At a subsea manipulator's elbow, two 10 mm locating pins sit in a 10 mm titanium side plate, one flush with its outside and one 0.5 mm deeper. They carry the joint's torque and mustn't creep out. The cover must trap them, and it is clamped by the same four M10 x 35 screws that hold the actuator's shaft behind the plate. Take the elbow's axis as datum, with x pointing back along the arm, 26 degrees above the line to the shoulder. Pins and screws share a 66 mm circle: pins at 0 and 180 degrees, screws at 45, 135, 225 and 315. The shaft's threads start 11 mm below the plate's outer face and are 20 deep. The plate's end is rounded to a radius of 62. One arm a vehicle, 12 a year, in sea water without paint.

Trapping the pins needs no feature at all: the cover is solid where they end, and only the four screws' holes go right through it.

Titanium grade 5 matches the plate below, so the pair makes no corrosion cell. The piece is milled from a block because its thickness changes in steps.

The base is 5 thick and 108 wide, rounded to a radius of 54 at the elbow, so it stays 8 mm inside the plate's edge. It runs 150 mm back along the arm.

Round the screws a second step brings it to 10. All four heads bear at that height, and a 35 mm screw then reaches 35 − 10 − 11 = 14 mm into the shaft.

On one side a block rises to 20. It covers one of the screws, so that one gets an 18 mm counterbore down to the common level. The block also has two 6.6 mm holes, and two low round bosses stand beside it.

The model, in FreeCAD:

```python
"""Elbow cover inner."""

import math
import FreeCAD as App
import Part
from FreeCAD import Vector

ELBOW_VANE_PCD = 66
ELBOW_COVER = 20
CLEAR = {3: 3.4, 4: 4.5, 5: 5.5, 6: 6.6, 8: 9, 10: 11, 12: 13.5, 16: 17.5}


def outline(*corners):
    """A face through corners (x, y), or (x, y, r) where the corner is rounded."""
    points, runs = [Vector(c[0], c[1], 0) for c in corners], []
    for k, (corner, here) in enumerate(zip(corners, points)):
        back = (points[k - 1] - here).normalize()
        on = (points[(k + 1) % len(points)] - here).normalize()
        r, half = (*corner, 0)[2], back.getAngle(on) / 2
        if r:
            middle = (back + on).normalize()
            runs.append([here + back * (r / math.tan(half)), here + middle * (r / math.sin(half) - r), here + on * (r / math.tan(half))])
        else:
            runs.append([here])
    return closed(runs)


def closed(runs):
    """Corners and three-point arcs, joined by straight lines."""
    edges = []
    for run, after in zip(runs, runs[1:] + runs[:1]):
        if len(run) == 3:
            edges.append(Part.Arc(*run).toShape())
        if (run[-1] - after[0]).Length > 1e-6:
            edges.append(Part.LineSegment(run[-1], after[0]).toShape())
    return Part.Face(Part.Wire(edges))


def both_sides(*corners):
    """An outline that is symmetric about the x axis, from the corners of one half."""
    return outline(*corners, *[(c[0], -c[1], *c[2:]) for c in reversed(corners) if c[1]])


def ring_of(count, pcd, first=0):
    return [(pcd / 2 * math.cos(math.radians(first + 360 * k / count)), pcd / 2 * math.sin(math.radians(first + 360 * k / count))) for k in range(count)]


def pad(face, start, end):
    """Extrudes a face from start to end along z."""
    return face.translated(Vector(0, 0, start)).extrude(Vector(0, 0, end - start))


def cylinders(d, start, end, spots):
    return [Part.makeCylinder(d / 2, end - start, Vector(x, y, start)) for x, y in spots]


def make_elbow_cover():
    block = outline((-11, -54, 8), (150, -54, 8), (150, 12), (-11, 12, 14))
    cover = pad(both_sides((150, 54, 8), (-54, 54, 54)), 0, 5)

    step = pad(both_sides((55, 43, 8), (-43, 43, 43)), 5, 10).fuse(pad(block, 5, 10)).removeSplitter()
    nooks = [
        e for e in step.Edges
        if e.BoundBox.ZLength > 4.9
        and any(math.hypot(e.CenterOfMass.x - x, e.CenterOfMass.y - y) < 1 for x, y in ((55, 12), (-11, -42)))
    ]
    step = step.makeFillet(3, nooks)

    cover = cover.fuse(step).removeSplitter()
    cover = cover.fuse(cylinders(22, 5, 10, [(78, 37), (120, 37)]))
    cover = cover.fuse(pad(block, 5, ELBOW_COVER)).removeSplitter()

    for holes in (
        cylinders(CLEAR[10], 0, 10, ring_of(4, ELBOW_VANE_PCD, 45)),
        cylinders(18, 10, ELBOW_COVER, ring_of(1, ELBOW_VANE_PCD, -45)),
        cylinders(CLEAR[6], 10, ELBOW_COVER, [(42, -20), (82, -20)]),
    ):
        cover = cover.cut(holes)
    return cover.removeSplitter()


piece = make_elbow_cover()

result = piece.mirror(Vector(0, 0, 0), Vector(0, 1, 0))
Part.show(result)
```
